In the spring-applied brake of a hoist motor, three of these parts (6,000 a year) stand on a 134 mm circle, hold the magnet body at a set distance from a steel friction plate, guide the armature and keep it from turning. Measured from the plate's face, the armature (9 mm thick, 10.4 mm holes) lies at 10 to 19 mm and the magnet body begins at 19.4 mm, with a 10.4 mm counterbore 4 mm deep and then an M10 x 1 thread down to 18 mm below its own face; an M6 screw runs along the axis through everything, and the lined disc's rim passes 8 mm from that axis. The disc wears by up to 3 mm, so the magnet body is reset toward the plate, from the side, whenever the 0.4 mm gap reaches 0.55 mm; the armature brings 29 N m of brake torque, and the air is damp.

The part is turned from 12 mm hexagon bar in free-cutting steel, so the bar itself supplies the spanner flats, and zinc plated against the damp.

The head rests on the friction plate and is 6 mm high. With the disc worn by 3 mm the armature stands at 7 mm, which still leaves 1 mm. The head's corners reach 6.9 mm from the axis, 1.1 mm short of the disc.

The M10 x 1 thread sets the gap. Turning the head by one flat moves the magnet body 0.17 mm, about what the gap gains between 0.4 and 0.55 mm. The thread is full over the last 13 mm of the 33 mm length and no more, so the armature slides on plain 10 mm shank. If one tube takes all the torque, 29,000 / 67 = 433 N presses on 10 x 9 mm, or 4.8 MPa.

At full wear the end stands 16.6 mm deep in the magnet body, inside its 18 mm. The counterbore takes 4 mm of that, so the magnet body's thread then covers 12.6 mm of the tube's 13 mm; a thread of 12 mm would jam at 2.4 mm of wear. The 6.4 mm bore clears the M6 screw.

CAD program (build123d, mm):

```python
"""Guide tube. The head's face, which rests on the friction plate, is z = 0, and the tube runs from there to -z."""

from build123d import *

DOWN = (Align.CENTER, Align.CENTER, Align.MAX)
BREAK = 0.5
TUBE = 10
TUBE_BORE = 6.4
TUBE_HEX = 12
TUBE_HEAD = 6
TUBE_LENGTH = 33

with BuildPart() as tube:  # its end has an M10 x 1 thread, which sets the air gap
    Cylinder(TUBE / 2, TUBE_LENGTH, align=DOWN)
    chamfer(tube.edges().sort_by(Axis.Z)[0], BREAK)
    with BuildSketch():
        RegularPolygon(TUBE_HEX / 2, 6, major_radius=False)
    extrude(amount=-TUBE_HEAD)
    Hole(TUBE_BORE / 2)

result = tube.part
```
